- Joins a toy robot's arm to its torso, so that a child can swing the arm and it stays put.
- Distances run inward along the shoulder's axis from the arm's flat inner face.
- Arm: a 1.5 mm wall with a hexagonal opening, 5.5 across flats. Right behind it stands a boss on the axis for a 2.3 mm screw.
- Torso: a wall from 0.05 to 1.85 with a 7.24 mm hole. It is split through the axis, so the pivot can be laid in.
- A silicone ring, 7 mm bore and 2 mm cord, rubs on the wall's inner side. It should be squeezed by 15 to 20%.
- Torque to pass from ring to arm: about 30 mN m.
- It turns through 30 degrees, by hand, dry, indoors.
- 200,000 a year.

The ring sets the layout. A 2 mm cord squeezed by 17.5% needs 1.65 mm, so the flange's face lies at 1.85 + 1.65 = 3.5 mm. The flange is 11 mm across, as wide as the ring, and cannot pull through the 7.24 mm hole.

The journal is 7 mm, which leaves 0.12 mm all round. Acetal slides well on the torso's wall without grease, and moulding forms the whole piece in one shot. The mould parts at the flange, so no seam or gate mark lies on the journal.

A hexagon of 5.4 mm across flats and 1.5 long keys it to the arm. Its corners push on the opening's flats with a lever of about 1.5 mm, so for 30 mN m it carries about 20 N in all, shared by six corners, and the screw is not asked to resist turning.

The screw's head sinks into a 4.8 mm well from the flange's side. Below it are 2.5 mm of plastic, so an 8 mm screw has 5.5 mm in the arm. The journal's wall round the well is 1.1 mm.

The model, in CadQuery:

```python
"""Shoulder pivot. Keyed to the arm by a hexagon; its flange presses the friction ring on the torso's wall.

z runs outward along the shoulder's axis; the arm's flat inner face lies at z = -6.2.
"""

import math

import cadquery as cq

WALL = 1.8
CLEAR_D = 2.5
WELL_D = 4.8
ARM_FLAT = 6.2
ARM_WALL = 1.5
PIVOT_D = 7
PIVOT_FLANGE_D = 11
PIVOT_HEX = 5.4
SHOULDER_RING_ROOM = 1.65
PIVOT_FLANGE_Z = -(ARM_FLAT + 0.05 + WALL + SHOULDER_RING_ROOM)

key = (
    cq.Workplane("XY", origin=(0, 0, -ARM_FLAT))
    .polygon(6, PIVOT_HEX / math.cos(math.pi / 6))
    .extrude(ARM_WALL)
)

pivot = (
    cq.Workplane("XZ")
    .polyline([
        (WELL_D / 2, PIVOT_FLANGE_Z - 1.4),
        (PIVOT_FLANGE_D / 2, PIVOT_FLANGE_Z - 1.4),
        (PIVOT_FLANGE_D / 2, PIVOT_FLANGE_Z),
        (PIVOT_D / 2, PIVOT_FLANGE_Z),
        (PIVOT_D / 2 - 0.04, -ARM_FLAT),
        (0, -ARM_FLAT),
        (0, -ARM_FLAT - 1),
        (WELL_D / 2 - 0.05, -ARM_FLAT - 1),
    ])
    .close()
    .revolve(360, (0, 0, 0), (0, 1, 0))
    .union(key)
    .faces(">Z")
    .workplane(origin=(0, 0, 0))
    .hole(CLEAR_D)
)

result = pivot
```
